In a small finger prosthesis the stump moves a rigid frame by pulling on a soft sling.

- Datum: the finger joint's axis, with X toward the fingertip.
- The frame's bridge crosses the back of the finger from X 9 to 17. It is 21.6 mm wide outside, its top stands 11.3 mm above the finger's axis, and its corners have a 9 mm radius.
- The finger is 16.8 mm thick and lies inside the sling.
- On each side, a stop block on the frame ends at X 8.8. At full bend the base ring's cheek meets the block from the palm side, and ends at X 8.8 too. A rocker swings past the sling with its inner face 13.4 mm from the finger's middle. The sling must clear all three.
- On the palm side, the skin folds ahead of the joint and needs the first 7 mm free.
- Worst load: 1.4 N m at the joint, which is about 116 N on the sling at X 12.1.
- It must adjust to the finger and be soft on skin.
- 80 a year.

Hook-and-loop webbing, 1 mm thick, is soft and adjusts without a buckle. The blank is laser cut and heat-set round a mandrel to the shape of bridge and finger.

Under the stump the strap is 9.8 mm wide, from X 7.2 to 17. That spreads the load as far back as the skin fold allows. Up the sides it narrows to 8 mm, the width of the bridge, and so starts at X 9, 0.2 mm clear of block and cheek. Two layers there reach 12.9 mm from the finger's middle, 0.5 mm short of the rocker.

One end lies on the bridge. The strap runs on under the stump, comes up the other side, and crosses the bridge again on top of itself. Each side carries half the load: 58 N / (8 x 1 mm²) = 7 MPa. The overlap is about 34 mm long; whether it holds 58 N without creeping is to be tested.

The model, in build123d:

```python
"""Stump strap."""

from build123d import *

ROOM = 0.3
COMPACT_FINGER = 16.8
SIDE_T = 2
FRAME_Z = COMPACT_FINGER / 2 + 0.4
CHEEK_Z = FRAME_Z + SIDE_T + ROOM
ROCKER_Z = CHEEK_Z + SIDE_T + ROOM
BRIDGE_FROM = 9
BRIDGE_TO = 17
BRIDGE_Y = 9.2
BRIDGE_WALL = 2.1
BRIDGE_R = 9
SLING_FROM, SLING_T, SLING_R = 7.2, 1, 6.5  # the hook-and-loop strap that the stump pulls on; it begins just clear of that fold
SLING_STEP = (-8.7, -6)  # along each side it narrows to the bridge's width
ACROSS = Plane(origin=(0, 0, 0), x_dir=(0, 1, 0), z_dir=(1, 0, 0))  # looks along a finger; its x is Y, its y is Z


def bent_line(points, radii):
    with BuildLine() as line:
        FilletPolyline(*points, radius=radii) if radii else Polyline(*points)
    return line.wire()


def webbing(line, width, thickness):
    """A strap along a line that lies in the XY plane."""
    with BuildPart() as strap:
        with BuildSketch(Plane(line @ 0, x_dir=(0, 0, 1), z_dir=line % 0)):
            Rectangle(width, thickness)
        sweep(path=line)
    return strap.part


def sling_line():
    """Across the finger, x toward its back: from its glued end over the bridge, under the stump, and over the bridge again onto itself."""
    lap, lift = SLING_T + 0.04, SLING_T / 2 + 0.02
    top, side, palm, r = BRIDGE_Y + BRIDGE_WALL + lift, FRAME_Z + SIDE_T + lift, -(COMPACT_FINGER + SLING_T) / 2, BRIDGE_R + lift
    end = top - r - SLING_T / 2
    return bent_line([(end, side), (top, side), (top, -side), (palm, -side), (palm, side + lap), (top + lap, side + lap), (top + lap, -side - lap), (end, -side - lap)],
                     [r, r, SLING_R, SLING_R, r + lap, r + lap])


with BuildPart() as strap:
    with Locations(ACROSS.offset((SLING_FROM + BRIDGE_TO) / 2)):
        add(webbing(sling_line(), BRIDGE_TO - SLING_FROM, SLING_T))
    with BuildSketch():
        Polygon((SLING_FROM, SLING_STEP[0]), (BRIDGE_FROM, SLING_STEP[1]), (BRIDGE_FROM, 2 * BRIDGE_Y), (SLING_FROM, 2 * BRIDGE_Y), align=None)
    extrude(amount=ROCKER_Z, both=True, mode=Mode.SUBTRACT)

result = strap.part
```
